A steel band in two halves wraps the hull of an underwater vehicle as a second hold for its lifting beam. Each half ends low on the hull, turned outward, and this part anchors it there.

- The hull is aluminium, with an outside radius of 275 mm. The part's middle plane is radial, 16 degrees from the hull's lowest line.
- The band's end is 125 mm wide and 2.3 mm thick. It lies against the part's upper side and reaches 34 mm out from the hull. Its two 11 mm holes are 84 mm apart and 22 mm out. In the corner between hull and part the band bends with an outside radius of 5.3 mm.
- It is held by M10 × 20 screws put in from the band's side, without nuts.
- If the beam's own welds failed, the band would pull with 3.4 kN, away from the part's face.
- Sea water. 50 a year.

Nuts would have to be held from behind with a second spanner, so the lug itself holds the threads. Plate of 19.05 mm gives each M10 × 20 screw 17.7 mm of thread after the band's thickness, nearly twice its diameter, which suits soft aluminium.

The lug is 125 mm long, like the band's end, and stands 32 mm out, 10 mm beyond the screws' centres. The pull of 3.4 kN at 22 mm bends its foot with 75 N m. On a section of 125 × 19.05 mm that is 10 MPa, low enough for metal softened by welding.

The foot can stay flat. Over the plate's thickness, a hull of 275 mm radius falls away by less than 0.2 mm at the edges, which the weld fills. So the part is a plain rectangle, laser-cut from 5052 plate and tapped through twice. It needs no milling, and the same piece fits either side.

The band's bend leaves room in the upper corner for a flat fillet weld of 3 mm at most, so a bigger bead there must be ground down before the band goes on. Fillets of 3 mm along both long edges are strong enough: 75 N m over 19.05 mm is 3.9 kN, or 15 MPa on a throat of 2.1 × 125 mm. The weld runs on round both ends, to keep sea water out from under the foot.

CAD program (FreeCAD, mm):

```python
"""Band lug. The origin is the middle of its foot: x runs outward from the hull, y toward the band's side, z along the hull."""

import FreeCAD as App
import Part
from FreeCAD import Vector


SLAB = 19.05
BAND_W = 125
BAND_LUG_W = SLAB
BAND_LUG_H = 32
BAND_LUG_BOLT = 22
YOKE_BOLTS = (-42, 0, 42)
BAND_LUG_THREADS = [Vector(BAND_LUG_BOLT, BAND_LUG_W / 2, z) for z in (YOKE_BOLTS[0], YOKE_BOLTS[-1])]


def make_band_lug():
    lug = Part.makeBox(BAND_LUG_H, BAND_LUG_W, BAND_W, Vector(0, -BAND_LUG_W / 2, -BAND_W / 2))
    for point in BAND_LUG_THREADS:
        lug = lug.cut(Part.makeCylinder(5, BAND_LUG_W + 1, point, Vector(0, -1, 0)))  # M10
    return lug


result = make_band_lug()
Part.show(result)
```
